A toy-sized camera needs a front piece that finishes its case and holds a loose trim ring round the lens. Everything is measured from the lens axis and forward from the case's flat front.

The case there is 25.2 mm wide, rounded, 9.6 high above the axis and 9.4 below, and its two halves meet in a visible line level with the axis. It offers 1.1 mm pilots, 4.6 deep, at 8.8 to each side and 4 above the axis, for 1.4 x 5 mm screws with 2.7 mm heads.

The ring stands on the case's front. Its flange is 13 mm across and 3.45 long; its body beyond that is at most 12.4 mm across and ends 7.3 in front of the case. The ring must neither fall out nor be squeezed, and the nose must not stand beyond it. The piece takes knocks in landings. 300,000 a year.

The nose is a small ABS cap with 1.0 mm walls, moulded with its open back at the parting line. It takes the case's outline at the back and rounds in toward the front over 4.5 mm, so the ring still stands 2.8 mm proud.

The hole is 12.5 mm across. The ring's body passes with a little play, but its 13 mm flange can't. The front wall's inner face lies 3.5 mm from the case, which leaves the 3.45 mm flange 0.05 mm of play, so the ring is held but not squeezed.

Two 4.7 mm bosses run back to the case beside the flange. Each has a 1.0 mm floor under a 2.9 mm well that sinks the screw's head, and that leaves 4 mm of screw for the case. A groove 0.25 mm wide carries the line between the case's halves on round the nose.

CAD program (CadQuery, mm):

```python
"""Camera nose. The lens axis runs along y at x = 0, z = 33; the case's flat front is at y = -21.5, and forward is -y."""

import math
import cadquery as cq

SMALL_WALL = 1.0
DRAFT = 2.0  # degrees, of the outline where the case's halves meet
CLEAR = 1.6
COUNTERBORE = 3.1
BOSS_D = 5.0
BOSS_FLOOR = 1.0
CAMERA_Z = 33.0
CAMERA_ROWS = [(-21.5, 12.6, 9.4, 9.6), (-6, 13, 8.6, 11.4), (9.5, 12.7, 7.2, 11.8), (25, 11.3, 5.2, 10.4)]
CAMERA_FULLNESS, NOSE_L, NOSE_GROOVE = 0.62, 4.5, 0.25
NOSE_SCREWS = [(x, CAMERA_Z + 4) for x in (-8.8, 8.8)]
RING_D = 12.4
RING_FRONT = -28.8


def tan(degrees):
    return math.tan(math.radians(degrees))


def rods(points, y, d):
    """Rods at (x, z) points, from y forward to the ring's front."""
    return cq.Workplane("XZ", origin=(0, y, 0)).pushPoints(points).circle(d / 2).extrude(y - RING_FRONT)


def quarter(edge, crown, fullness):
    """Control points of a rounded section that leaves its edge with draft and lies flat at its crown."""
    out, rise = cq.Vector(edge.x - crown.x, edge.y - crown.y, 0), (crown.z - edge.z) * fullness
    return [edge, edge + cq.Vector(0, 0, rise) - out.normalized() * (abs(rise) * tan(DRAFT)), crown + out * fullness, crown]


def camera_arcs(y, half, rise):
    crown = cq.Vector(0, y, CAMERA_Z + rise)
    return [cq.Edge.makeBezier(quarter(cq.Vector(s * half, y, CAMERA_Z), crown, CAMERA_FULLNESS)) for s in (-1, 1)]


def nose_body(inset):
    front, half, depth, height = CAMERA_ROWS[0]
    sections = []
    for step, narrow in ((0, 0), (0.45, 0.45), (0.8, 1.3), (1, 2.3)):
        y, less = front - step * (NOSE_L - inset), inset + narrow * (1 - 0.15 * inset)
        width = half - inset - 1.7 * (less - inset)
        sections.append(cq.Wire.assembleEdges([*camera_arcs(y, width, height - less), *camera_arcs(y, width, less - depth)]))
    return cq.Workplane(obj=cq.Solid.makeLoft(sections))


def make_camera_nose():
    front = CAMERA_ROWS[0][0]
    inside = rods(NOSE_SCREWS, front, BOSS_D - 0.3).intersect(nose_body(SMALL_WALL / 2))
    groove = (
        cq.Workplane("XY")
        .box(30, front - RING_FRONT, NOSE_GROOVE)
        .translate((0, (front + RING_FRONT) / 2, CAMERA_Z))
        .cut(nose_body(NOSE_GROOVE))
    )
    return (
        nose_body(0)
        .cut(groove)
        .cut(nose_body(SMALL_WALL))
        .union(inside)
        .cut(rods(NOSE_SCREWS, front - BOSS_FLOOR, COUNTERBORE - 0.2))
        .cut(rods(NOSE_SCREWS, front, CLEAR))
        .cut(rods([(0, CAMERA_Z)], front, RING_D + 0.1))
    )


result = make_camera_nose()
```
